The right half-wing of a drone has a finished frame that needs a skin; 100 a year. From the root and the leading edge, the frame is 940 mm long and 300 mm deep, with ribs at most 79 mm apart. Its underside is flat. The ribs' nose has radii of 10.5 mm below, then 11.5, 32.5 and 219.5 mm, up to a crest 37.6 mm above the wing's underside and 82 mm aft; from there a 674.5 mm radius runs to the trailing edge.

From 473 mm outboard the frame ends 249 mm aft, where an aileron follows. A servo's frame with a 20.4 x 48 mm body enters from above, square to the surface, 691 mm outboard and 154 mm aft. In a 4 g pull-up the air load averages 390 Pa.

The wing has one section from root to tip, so a single sheet can wrap it without stretching. I use 0.4 mm aircraft plywood, cut by laser, formed hot round the nose and bonded to the frame. The sheet starts and ends at the trailing edge, so there is no seam in the nose, and it can be sprung open and closed over the frame.

Between ribs the skin spans about 77 mm. Taken as a plain strip it sees 0.00039 × 77² / 8 / (0.4² / 6) = 11 MPa, which leaves the thin sheet a good margin. The tightest outside radius is 11 mm, the least that this skin takes.

The rear is cut away at 249 mm from 473 mm outwards, for the aileron. The servo's opening is 20.6 x 49 mm with 3 mm corners. It goes through the upper skin only, so the lower skin stays whole.

The model, in FreeCAD:

```python
"""Right wing shell."""

import math
import FreeCAD as App
import Part
from FreeCAD import Vector


def sin(angle):
    return math.sin(math.radians(angle))


def cos(angle):
    return math.cos(math.radians(angle))


PLY = 3
PLAY = 0.2  # of the servo's frame in its opening, along the span
SPAN, CHORD = 2000, 300
NOSE_R = 11  # the skin takes no tighter bend
CAMBER = ((12, 48), (33, 17), (220, 0))  # arcs from the leading edge to the crest: radius, slope at the end
BACK_R = 675  # from the crest to the trailing edge
CREST_R = CAMBER[-1][0]
CAMBER_POINTS, CAMBER_SLOPES = [(0, NOSE_R)], (90, *(slope for _, slope in CAMBER))
for (radius, slope), before in zip(CAMBER, CAMBER_SLOPES):
    CAMBER_POINTS.append((CAMBER_POINTS[-1][0] + radius * (sin(before) - sin(slope)), CAMBER_POINTS[-1][1] + radius * (cos(slope) - cos(before))))
CREST_Y, CREST_Z = CAMBER_POINTS[-1]
POD_HALF = 60
SHELL_L = SPAN / 2 - POD_HALF
SKIN = 0.4
AILERON_X = 533
AILERON_HINGE = (250, 8)
HINGE_GAP = 1
HINGE_FACE = AILERON_HINGE[0] - HINGE_GAP
FRAME_PLUG = (20.4, 48)
FRAME_R = 3
FRAME_HOLE = (FRAME_PLUG[0] + PLAY, FRAME_PLUG[1] + 1)
WING_SERVO_AT = (751, 154)


def camber(y, drop=0):
    """Height of the wing's upper surface, or of a parallel to it that lies lower by drop."""
    radius = BACK_R if y > CREST_Y else CREST_R
    return CREST_Z - radius + math.sqrt((radius - drop) ** 2 - (y - CREST_Y) ** 2)


def back_slope(y):
    return math.degrees(math.asin(max(y - CREST_Y, 0) / BACK_R))


def on_back(x, y):
    """A place on the wing's back, z square to the surface."""
    return App.Placement(Vector(x, y, camber(y)), App.Rotation(Vector(1, 0, 0), -back_slope(y)))


def aerofoil(drop=0):
    """Edges of the flat-bottomed wing section, or of a parallel to it that lies inside it by drop.

    They run from the trailing edge along the bottom, round the nose and back over the top.
    """
    points = [Vector(0, y + drop * sin(slope), z - drop * cos(slope)) for (y, z), slope in zip(CAMBER_POINTS, CAMBER_SLOPES)]
    bottom = Vector(0, NOSE_R, drop)
    nose_middle = Vector(0, NOSE_R - (NOSE_R - drop) * cos(45), NOSE_R - (NOSE_R - drop) * sin(45))
    curves = [
        Part.LineSegment(Vector(0, CHORD, drop), bottom),
        Part.Arc(bottom, nose_middle, points[0]),
    ]
    for (radius, slope), before, start, stop in zip(CAMBER, CAMBER_SLOPES, points, points[1:]):
        half = (before + slope) / 2
        middle = start + Vector(0, sin(before) - sin(half), cos(half) - cos(before)) * (radius - drop)
        curves.append(Part.Arc(start, middle, stop))
    back_y = (CREST_Y + CHORD) / 2
    curves.append(Part.Arc(points[-1], Vector(0, back_y, camber(back_y, drop)), Vector(0, CHORD, camber(CHORD, drop))))
    return [curve.toShape() for curve in curves]


def rounded(size, radius, height):
    """A block centred on the origin, its upright edges rounded."""
    width, length = size
    block = Part.makeBox(width, length, height, Vector(-width / 2, -length / 2, -height / 2))
    return block.makeFillet(radius, [e for e in block.Edges if e.BoundBox.ZLength > height / 2])


def make_left_wing_shell():
    """One sheet, formed hot round the nose and bonded to ribs, web and strips; it is painted gloss white."""
    top_lip = Part.makeLine(Vector(0, CHORD, camber(CHORD)), Vector(0, CHORD, camber(CHORD, SKIN)))
    bottom_lip = Part.makeLine(Vector(0, CHORD, SKIN), Vector(0, CHORD, 0))
    profile = Part.Wire(aerofoil() + [top_lip] + aerofoil(SKIN)[::-1] + [bottom_lip])
    shell = Part.Face(profile).extrude(Vector(SHELL_L, 0, 0))
    shell = shell.cut(Part.makeBox(SHELL_L, CHORD, CREST_Z, Vector(AILERON_X - POD_HALF, HINGE_FACE, 0)))
    place = on_back(WING_SERVO_AT[0] - POD_HALF, WING_SERVO_AT[1])
    opening = rounded(FRAME_HOLE, FRAME_R, 2 * PLY).transformed(place.toMatrix())
    return shell.cut(opening).removeSplitter()


result = make_left_wing_shell().mirror(Vector(0, 0, 0), Vector(1, 0, 0))
Part.show(result)
```
